- Job: in a robot joint, hold the output bearing's inner ring on its hub and pass the gear's torque to that hub.
- Datum: the ring's end face, z toward the hub. The ring's bore is 60 mm and its face runs from 61 to 67.5 mm; the outer ring starts at 68.5.
- Hub: its foot lies inside the ring at z 2, with a 16 mm nose through the centre. Threads: eight M5 on a 24 mm circle, twelve M3 on a 52 mm circle.
- Gear cup: its 32 mm boss seats at z −4, held by the same M5 screws. Outside the boss its thin wall begins 0.3 mm lower, and flexes.
- The ring needs 0.03 mm of nip. A shim between its far end and the hub's shoulder, picked to suit the measured ring and seat, gives it.
- Loads: torque of 82 N m at peak, and 97 N m when someone leans on the arm; tilt of 89 N m in work, and 184 N m when someone leans on it.
- Runs in grease. Quantity 200 a year.

Two jobs meet here, so there are two rings of screws. The eight M5 squeeze cup, disc and hub together. At 7.5 kN each and a friction of 0.15 they carry 8 × 7.5 × 0.15 × 12 = 108 N m, against 97. That friction is for dry faces: greased, at about 0.1, they would carry only 72, so cup, disc and hub are degreased where they meet before they are screwed together.

Those screws lie far from the bearing. A thin rim held only by them would bend away from the ring, so twelve M3 on the 52 mm circle pull it down close by. They are countersunk, since the cup's wall is right beneath.

The disc is turned from 7075-T6 for strength at small thickness. Its rim is 66 mm wide and 3 mm thick, which covers most of the inner ring's face and clears the outer one by 1.25 mm a side. A 59.8 mm step rises 2 mm into the ring to meet the hub. Toward the cup, a 32 mm boss stands 1 mm proud, so the flexing wall touches nothing.

The 184 N m case lies just past what the nip should hold, about 180, and needs a test.

The part in FreeCAD (millimetres):

```python
"""Clamp disc 20. z = 0 is its face on the gear cup's boss; the ring's end face, the brief's datum, lies at z = 4."""

import math
import FreeCAD as App
import Part
from FreeCAD import Vector

DISC_RISE = 2  # the clamp disc reaches so far into the inner ring
DISC_SCREWS = (52, 12)  # bolt circle and number of the M3 that hold a wide clamp disc down beside that ring

cup = (50.8, 21.3, 32, 16, 24, 5, 18, 8)  # flexspline: pitch diameter, depth, boss diameter, bore, bolt circle, thread, screw length, screws
crossed = (60, 76, 8, 11.7)  # output bearing: bore, outside, width, static rating in kN
flange = (92, 13, 5, 83, 8, 3, 20, 76)  # diameter, thickness, cap thickness, bolt circle, screws, thread, screw length, body diameter
hub = (65, 3, 52, 4, 4, 66, 4)  # diameter, nose, bolt circle, thread, dowel, clamp disc diameter and thickness

race_top = flange[1] - 1
race = race_top - crossed[2]
boss = race - hub[6]
foot = race + DISC_RISE  # of the hub

CLEAR = {3: 3.4, 5: 5.5}
SUNK = 0.3  # of a countersunk head below a round face


def circle(pcd, count, z):
    """Places on a bolt circle, spaced evenly about the x axis."""
    angles = [math.radians((k + 0.5) * 360 / count) for k in range(count)]
    return [Vector(pcd / 2 * math.cos(a), pcd / 2 * math.sin(a), z) for a in angles]


def clearance(places, m, depth):
    """Cutters for through holes that go down from their places."""
    return [Part.makeCylinder(CLEAR[m] / 2, depth + 1, p - Vector(0, 0, depth + 0.5)) for p in places]


def countersunk(places, m, depth):
    """Cutters for through holes that go up from their places, with the countersink below."""
    r, above = CLEAR[m] / 2, 0.5
    cone = round(2.24 * m + 2 * SUNK, 2)
    tools = []
    for p in places:
        hole = Part.makeCylinder(r, depth + above, p)
        head = Part.makeCone(cone / 2 + above, r, cone / 2 + above - r, p - Vector(0, 0, above))
        tools.append(hole.fuse(head))
    return tools


def eased(line):
    """A line of (diameter, z) points; a third number breaks that corner by so much."""
    out = []
    for k, p in enumerate(line):
        if len(p) == 2:
            out.append(p)
            continue
        for q in (line[k - 1], line[(k + 1) % len(line)]):
            f = p[2] / math.hypot((q[0] - p[0]) / 2, q[1] - p[1])
            out.append((round(p[0] + (q[0] - p[0]) * f, 3), round(p[1] + (q[1] - p[1]) * f, 3)))
    return out


def section(line):
    """Half the cut through a round piece, to be revolved about z."""
    points = [Vector(d / 2, 0, z) for d, z in eased(line)]
    return Part.Face(Part.makePolygon(points + points[:1]))


rise, bore = crossed[0] - 0.2, cup[3] + 0.1
disc_line = [(cup[2], boss), (cup[2], boss + 1), (hub[5], boss + 1, 0.3), (hub[5], race, 0.3),
             (rise, race), (rise, foot, 0.3), (bore, foot, 0.3), (bore, boss, 0.2)]

disc = section(disc_line).revolve(Vector(0, 0, 0), Vector(0, 0, 1), 360)

disc_holes = clearance(circle(cup[4], cup[7], foot), cup[5], foot - boss)
# On the 60 bearings the flexspline's screws lie far from the inner ring, so the disc has screws of its own close to it.
disc_rim_holes = countersunk(circle(*DISC_SCREWS, boss + 1), 3, foot - boss - 1)

result = disc.cut(disc_holes + disc_rim_holes).removeSplitter()
Part.show(result)
```
